Behind an actuator's brake, two small gears with magnets turn under a sensor board. This part carries the second gear and the board. Heights are from the brake's rear face; angles are about the shaft.

- Brake: 18 mm centring bore, 2.5 mm deep; M3 threads on 44 mm at 60, 180 and 300°. Screw heads between them are flush.
- First gear: on the stepped end of the 8 mm shaft, with its 13 mm hub starting at height 6. Its teeth are 20.8 mm across and lie at height 11 to 14.5.
- Second gear: 21.6 mm across, level with the first, axis 19.6 mm from the shaft at 0°, in a bronze bush of 7 x 8 mm whose 1 mm flange tops out at height 10. Its spindle and clip reach down to height 0.4.
- Board: underside at 17, M3 holes above the brake's threads, 2.05 mm locating holes on 47 mm at 38 and 218°.
- Leads of 4 mm and 3 mm pass 31.1 mm from the shaft at 90° and 29.6 mm at 180°.
- Warm, dry air. 2,000 a year.

Posts, pegs, gear boss and lead clips on one plate make this a moulding. Glass-filled PBT keeps its shape in the warmth beside brake and motor.

Moulding alone won't fix the gears' centre distance well enough, so the pilot and the bush's seat are machined afterwards in one set-up. The pilot is 17.95 mm across and 2 mm long.

The plate is 2.5 mm thick and stands 3.5 mm off the brake, which gives the spindle's end and clip their room. Three 7 mm posts rise to height 17. Long M3 screws pass through board and posts into the brake, so one set of screws holds both.

Two 2 mm pegs locate the board, because screws in clearance holes would let the sensors sit off the magnets. Their 47 mm spacing varies by about 0.1 mm in moulding, but two round pegs in 2.05 mm holes would forgive only 0.05 mm, so some boards wouldn't go on. The peg at 218° is therefore only 1.4 mm thick toward the other peg, with round ends, and keeps its 2 mm across that line to stop the board turning. It can shift 0.125 mm in its hole and the round peg 0.025 mm, so the pair forgives 0.15 mm, which leaves 0.05 mm for the board's own holes. Both pegs have a 0.3 mm chamfer to lead them in. Two slit ears clip the leads at the rim. Posts and bosses have 1° of draft; the pegs and the gear boss's 1 mm stub below the plate are straight, and short enough to leave the mould so.

The model, in FreeCAD:

```python
"""Encoder carrier."""

import math
import FreeCAD as App
import Part
from FreeCAD import Vector

CLEAR = {2.5: 2.9, 3: 3.4, 4: 4.5, 5: 5.5, 6: 6.6}
BREAK, LEAD_IN = 0.3, 0.5
DRAFT = 1
PIN_DRAFT = 0.7
MOTOR_W = 56.4
MOTOR_L = 76
BRAKE_D = 54
BRAKE_L = 32
BRAKE_PCD = 44
BRAKE_PILOT = 18
MODULE = 0.8
PINION_TEETH = 24
COUNTER_TEETH = 25
COUNTER_X = MODULE * (PINION_TEETH + COUNTER_TEETH) / 2
CARRIER_D, CARRIER_Z, CARRIER_T, POST_D, POST_L, PILOT_L, CARRIER_PLAY = 52, 3.5, 2.5, 7, 17, 2, 0.05
BOARD_PEG_PCD = 47
BOARD_PEG_ANGLE = 38
PEG_POST_D = 4
BOARD_PEG_D = 2
BOARD_PEG_SLIM = 1.4  # the second peg's thickness toward the first: it forgives an error in their spacing
MOTOR_LEAD_D, SMALL_LEAD_D, EAR_WALL = 4, 3, 2
PINION_HUB_D = 13
GEAR_BUSH_D = 7
GEAR_BUSH_FLANGE = 1
GEAR_BUSH_TOP = 4
GEAR_BOSS_D = 10
BOARD_T = 1.6
PLUG_T = 4.2
HEADER_WALL = 0.8
UP = Vector(0, 0, 1)
DOWN = Vector(0, 0, -1)


def circle_of(pcd, count, start=0):
    angles = [math.radians(start + 360 * k / count) for k in range(count)]
    return [Vector(pcd / 2 * math.cos(a), pcd / 2 * math.sin(a), 0) for a in angles]


POSTS = circle_of(BRAKE_PCD, 3, 60)
BOARD_PEGS = circle_of(BOARD_PEG_PCD, 2, BOARD_PEG_ANGLE)


def hole(spot, d, depth, lead=BREAK):
    """The cutter for a hole down from a spot on a face, with a lead-in chamfer."""
    cutter = Part.makeCylinder(d / 2, depth, spot, DOWN)
    if lead:
        cutter = cutter.fuse(Part.makeCone(d / 2 + lead, d / 2, lead, spot, DOWN))
    return cutter


def cored(spot, d, depth, direction):
    """A moulded hole: its pin is d across at the tip and thickens toward the face."""
    return Part.makeCone(d / 2 + depth * math.tan(math.radians(PIN_DRAFT)), d / 2, depth, spot, direction)


def drafted(spot, d, length, direction):
    """A round post that is d across at its root and thins toward its tip."""
    return Part.makeCone(d / 2, d / 2 - length * math.tan(math.radians(DRAFT)), length, spot, direction)


def end_edges(part):
    """The edges of all faces at a piece's two ends."""
    heights = [v.Z for v in part.Vertexes]
    ends = (min(heights), max(heights))
    return [e for e in part.Edges if any(abs(e.CenterOfMass.z - z) < 1e-3 for z in ends)]


def pinion_room():
    top = CARRIER_Z + CARRIER_T
    return Part.makeCone(PINION_HUB_D / 2 + 0.6, PINION_HUB_D / 2 + 0.4, top + 2, Vector(0, 0, top), DOWN)


GEAR_BOSS_TOP = CARRIER_Z + CARRIER_T + GEAR_BUSH_TOP - GEAR_BUSH_FLANGE


def carrier_outline():
    """A disc with a slit ear for each of the two leads that pass it."""
    radius = CARRIER_D / 2
    edges, gaps = [], []
    for header, d in ((MOTOR_HEADER, MOTOR_LEAD_D), (BRAKE_HEADER, SMALL_LEAD_D)):
        angle = math.degrees(math.atan2(header.y, header.x))
        reach = math.hypot(header.x, header.y)
        centre = Vector(reach, 0, 0)
        outer, inner, slit = d / 2 + EAR_WALL, d / 2 + 0.1, 0.4 * d
        outer_angle = math.degrees(math.asin(slit / outer))
        inner_angle = math.degrees(math.asin(slit / inner))
        root = math.sqrt(radius**2 - outer**2)
        slit_start = reach + math.sqrt(inner**2 - slit**2)
        slit_end = reach + math.sqrt(outer**2 - slit**2)
        ear = [
            Part.makeCircle(outer, centre, UP, -90, -outer_angle),
            Part.makeCircle(outer, centre, UP, outer_angle, 90),
            Part.makeCircle(inner, centre, UP, inner_angle, 360 - inner_angle),
        ]
        for side in (-1, 1):
            ear.append(Part.makeLine(Vector(root, side * outer, 0), Vector(reach, side * outer, 0)))
            ear.append(Part.makeLine(Vector(slit_start, side * slit, 0), Vector(slit_end, side * slit, 0)))
        edges += [e.rotated(Vector(0, 0, 0), UP, angle) for e in ear]
        half = math.degrees(math.asin(outer / radius))
        gaps.append((angle - half, angle + half))
    edges.append(Part.makeCircle(radius, Vector(0, 0, 0), UP, gaps[0][1], gaps[1][0]))
    edges.append(Part.makeCircle(radius, Vector(0, 0, 0), UP, gaps[1][1], gaps[0][0] + 360))
    return Part.Face(Part.Wire(Part.sortEdges(edges)[0]))


def slim_peg():
    """A slot-shaped peg, long across the line between the two pegs."""
    r = BOARD_PEG_SLIM / 2
    s = BOARD_PEG_D / 2 - r
    outline = Part.Wire([
        Part.makeLine(Vector(-s, -r, 0), Vector(s, -r, 0)),
        Part.makeCircle(r, Vector(s, 0, 0), UP, -90, 90),
        Part.makeLine(Vector(s, r, 0), Vector(-s, r, 0)),
        Part.makeCircle(r, Vector(-s, 0, 0), UP, 90, 270),
    ])
    peg = Part.Face(outline).extrude(Vector(0, 0, BOARD_T + LEAD_IN))
    peg.Placement = App.Placement(BOARD_PEGS[1] + Vector(0, 0, POST_L), App.Rotation(UP, BOARD_PEG_ANGLE + 90))
    return peg


def carrier_moulding(stock=0):
    """Piloted in the brake; its posts carry the board, and two pegs centre the sensors over the magnets. Stock is what the raw moulding keeps round the pilot for machining; the finished part has none."""
    top = CARRIER_Z + CARRIER_T
    plate = carrier_outline().translated(Vector(0, 0, CARRIER_Z)).extrude(Vector(0, 0, CARRIER_T))
    pieces = []
    for spots, d in ((POSTS, POST_D), (BOARD_PEGS, PEG_POST_D)):
        pieces += [drafted(p + Vector(0, 0, top), d, POST_L - top, UP) for p in spots]
    pieces.append(Part.makeCylinder(BOARD_PEG_D / 2, BOARD_T + LEAD_IN, BOARD_PEGS[0] + Vector(0, 0, POST_L)))
    pieces.append(slim_peg())
    pieces.append(drafted(Vector(0, 0, CARRIER_Z), BRAKE_PILOT + 2 * (LEAD_IN + BREAK), CARRIER_Z, DOWN))
    pieces += [drafted(p + Vector(0, 0, CARRIER_Z), POST_D, CARRIER_Z, DOWN) for p in POSTS]
    pieces.append(Part.makeCylinder((BRAKE_PILOT - CARRIER_PLAY) / 2 + stock, PILOT_L, Vector(0, 0, 0), DOWN))
    carrier = plate.multiFuse(pieces).removeSplitter()
    carrier = carrier.makeChamfer(BREAK, end_edges(carrier))

    carrier = carrier.multiFuse([
        Part.makeCylinder(GEAR_BOSS_D / 2, 1, Vector(COUNTER_X, 0, CARRIER_Z), DOWN),
        drafted(Vector(COUNTER_X, 0, top), GEAR_BOSS_D, GEAR_BOSS_TOP - top, UP),
    ]).removeSplitter()
    carrier = carrier.cut(pinion_room())
    for p in POSTS:
        carrier = carrier.cut(cored(p + Vector(0, 0, POST_L), CLEAR[3], POST_L - CARRIER_Z, DOWN))
        carrier = carrier.cut(cored(p, CLEAR[3], CARRIER_Z, UP))
    return carrier


MOTOR_HEADER = Vector(0, MOTOR_W / 2 + PLUG_T / 2 + HEADER_WALL, MOTOR_L - 14)
BRAKE_HEADER = Vector(-BRAKE_D / 2 - PLUG_T / 2 - HEADER_WALL + 0.3, 0, BRAKE_L - 12)

carrier = carrier_moulding()
carrier = carrier.cut(hole(Vector(COUNTER_X, 0, GEAR_BOSS_TOP), GEAR_BUSH_D, GEAR_BOSS_TOP))

result = carrier.removeSplitter()
Part.show(result)
```
